The operator's control box hangs from an upright tube at the end of a gantry. This piece joins that tube to the gantry's frame.

Measure outward from the frame's end face. An 8 mm thick flange plate is bolted there. The upright is a 40 mm square tube whose near side is at 298 mm, and its top should finish level with your part. A 20 mm cable conduit runs along the top on two clips with M5 studs, at 90 and 230 mm.

People will lean on the box: allow 500 N down at the upright's axis, 318 mm out, or 200 N sideways at the box, 540 mm below. Flange, arm and upright become one unit, with a 3 mm web plate welded flat on each side of the corner, from 188 mm outward and down to 250 mm below the top. It stands in damp air. One per machine, 20 a year.

It fills the space between flange and upright, from 8 to 298 mm, so it is 290 mm long. Box tube of 40 x 40 x 4 mm matches the upright's width, so the webs lie flat across both. The arm's end welds to the upright above and below, along the 24 mm flat between the upright's rounded corners. At the sides those corners fall away by up to 8 mm, and there the webs make the joint.

A 500 N lean bends it with 500 N x 310 mm = 155 N m at the flange. The section modulus is 5.5 cm³, so that is 28 MPa, and the end sinks 0.2 mm. The sideways push twists it with 108 N m, about 11 MPa in shear. A closed tube takes that twist easily, where an angle or a flat bar would not.

The conduit clips need threads in a closed tube, so the top has two 7 mm holes for flush M5 rivet nuts. The arm is S235, sawn square, drilled in a jig, and powder coated after welding.

The model, in FreeCAD:

```python
"""Near arm. y = 0 is the frame's end face, with outward toward -y; z = 0 is the tube's axis."""

import FreeCAD as App
import Part
from FreeCAD import Vector

ARM = (40, 40, 4)
RIVET_NUT, RIVET_HEAD = {3: (5, 9), 4: (6, 10), 5: (7, 12), 6: (9, 14)}, 0.6  # for screws in a tube's wall: hole, length
CLIP_STUD = 5
ARM_CLIP_Y = (90, 230)
ARM_REACH = (338, 140)
ARM_FLANGE = (110, 110, 8)


def rivet_holes(d, wall, *spots):
    """Countersunk holes for flush rivet nuts."""
    r = RIVET_NUT[d][0] / 2
    holes = []
    for x, y, z in spots:
        drill = Part.makeCylinder(r, wall + 1, Vector(x, y, z - wall - 1))  # 1 past the wall, into the bore
        sink = Part.makeCone(r, r + RIVET_HEAD, RIVET_HEAD, Vector(x, y, z - RIVET_HEAD))
        holes += [drill, sink]
    return holes


def rounded_bar(w, h, r, start, end):
    """A solid bar along y, with its long edges rounded."""
    bar = Part.makeBox(w, end - start, h, Vector(-w / 2, start, -h / 2))
    long_edges = [e for e in bar.Edges if abs(e.BoundBox.YLength - (end - start)) < 0.01]
    return bar.makeFillet(r, long_edges)


def tube(stock, start, end):
    """A length of box tube. Its depth stands upright."""
    depth, width, wall = stock
    outer = rounded_bar(width, depth, 2 * wall, start, end)
    inner = rounded_bar(width - 2 * wall, depth - 2 * wall, wall, start, end)
    return outer.cut(inner)


result = tube(ARM, ARM[1] - ARM_REACH[0], -ARM_FLANGE[2])
for hole in rivet_holes(CLIP_STUD, ARM[2], *[(0, -y, ARM[0] / 2) for y in ARM_CLIP_Y]):
    result = result.cut(hole)

Part.show(result)
```
